At the rear of a robot vacuum, rollers that don't steer carry up to 3.5 N each over hard floors at 0.17 m/s, and get dragged sideways whenever the robot turns. Each runs on a fixed 4 mm steel pin whose centre lies 12 mm above the floor, in a pocket 15.5 mm wide at the pin, with a domed roof of 15.5 mm radius about the pin, where hair and dust get in. The rollers must not mark the floor or need oil, and the line fits 120,000 of them a year.

The pin's height fixes the diameter at 24 mm. The tread is 13 mm wide and crowned by 0.9 mm with rounded edges, so it rests near its middle and slides sideways without a sharp edge on the floor.

Polypropylene runs dry on steel at this load: the bore widens from its middle, but even if only 5 mm of the 4 mm pin carries, 3.5 N gives under 0.2 MPa. The hub is longer than the tread, so only its small ends can rub on the pocket, with about 0.4 mm of room at each side. The roof stays more than 3 mm clear of the tread.

A 2 mm web joins hub and rim, which keeps the walls thin and lets the moulding cool evenly. The mould parts on the crown. A notch 0.6 mm deep in one end of the hub takes the gate, so its scar stays below the face that rubs.

The part in build123d (millimetres):

```python
"""Idler, drawn on end: its axis is z, and the origin is its middle. In the robot the axis lies level, 12 mm above the floor."""

from math import radians, tan
from build123d import *

DRAFT = 1
FINE_DRAFT = 0.6  # ribs, bosses and bores
PLAY = 0.25
GATE_SINK, GATE_NOTCH_W, GATE_NOTCH_L = 0.6, 2, 2.6  # a gate on a thrust face lies in a notch, so that its scar stays under the face
IDLER_D = 24
IDLER_W = 13
IDLER_CROWN = 0.9
POCKET_W = 15.6
IDLER_PIN_D = 4
IDLER_GATE_R = 3.1
CUT = Mode.SUBTRACT


def lean(height, draft=DRAFT):
    """How far a drafted face leans over a height."""
    return abs(height) * tan(radians(draft))


def oblong(length, width, corner=0, at=(0, 0)):
    with BuildSketch() as outline:
        with Locations(at):
            RectangleRounded(length, width, corner) if corner else Rectangle(length, width)
    return outline.sketch


def drafted(outline, height, draft):
    """An outline extruded up or down from z = 0, with its sides drafted."""
    body = extrude(outline, height, dir=(0, 0, 1), mode=Mode.PRIVATE)
    if not draft:
        return body
    sides = body.faces().filter_by(lambda face: abs(face.normal_at().Z) < 0.5)
    return body.solid().draft(sides, Plane.XY if height > 0 else -Plane.XY, draft)


def prism(outline, root, tip, draft=DRAFT, mode=Mode.ADD):
    """An outline extruded from the height root to the height tip; it narrows by the draft on the way."""
    add(Pos(0, 0, root) * drafted(outline, tip - root, draft), mode=mode)


def boss(d, root, tip, draft=FINE_DRAFT, mode=Mode.ADD):
    """A round boss or hole, d across at its tip, and wider at its root by the draft."""
    turned((0, root), (d / 2 + lean(tip - root, draft), root), (d / 2, tip), (0, tip), mode=mode)


def hole(d, mouth, end, lead_in=0.0):
    """A plain hole, with a lead-in at its mouth."""
    step = lead_in if end > mouth else -lead_in
    turned((0, mouth), (d / 2 + lead_in, mouth), *([(d / 2, mouth + step)] if lead_in else []), (d / 2, end), (0, end), mode=CUT)


def gate_notch(radius, face):
    """A notch across the upper end of a hub, whose floor takes the mould's gate."""
    prism(oblong(GATE_NOTCH_L, GATE_NOTCH_W, 0, (radius, 0)), face, face - GATE_SINK, DRAFT, CUT)


def turned(*corners, rounds=(), mode=Mode.ADD):
    """A profile of (radius, height) corners revolved about z; rounds: (corner, radius) pairs."""
    with BuildSketch(Plane.XZ) as profile:
        Polygon(*corners, align=None)
        for corner, radius in rounds:
            fillet(profile.vertices().sort_by_distance(corner)[0], radius)
    add(revolve(profile.sketch, mode=Mode.PRIVATE), mode=mode)


r, half, hub = IDLER_D / 2, IDLER_W / 2, POCKET_W / 2 - 0.5
with BuildPart() as idler:
    with BuildSketch(Plane.XZ) as profile:
        with BuildLine():
            ThreePointArc((r - IDLER_CROWN, -half), (r, 0), (r - IDLER_CROWN, half))
            side = [(r - IDLER_CROWN, half), (r - 2.6, half), (r - 2.7, 1), (3.8, 1), (3.7, hub), (0, hub)]
            Polyline(*side, *[(x, -z) for x, z in side[::-1]])
        make_face()
        fillet([v for v in profile.vertices() if v.X > r - 2], 0.8)
    revolve()
    for s in (-1, 1):
        boss(IDLER_PIN_D + PLAY, s * hub, 0, mode=CUT)
        hole(IDLER_PIN_D + PLAY, s * hub, s * (hub - 0.5), 0.4)
    gate_notch(IDLER_GATE_R, hub)

result = idler.part
```
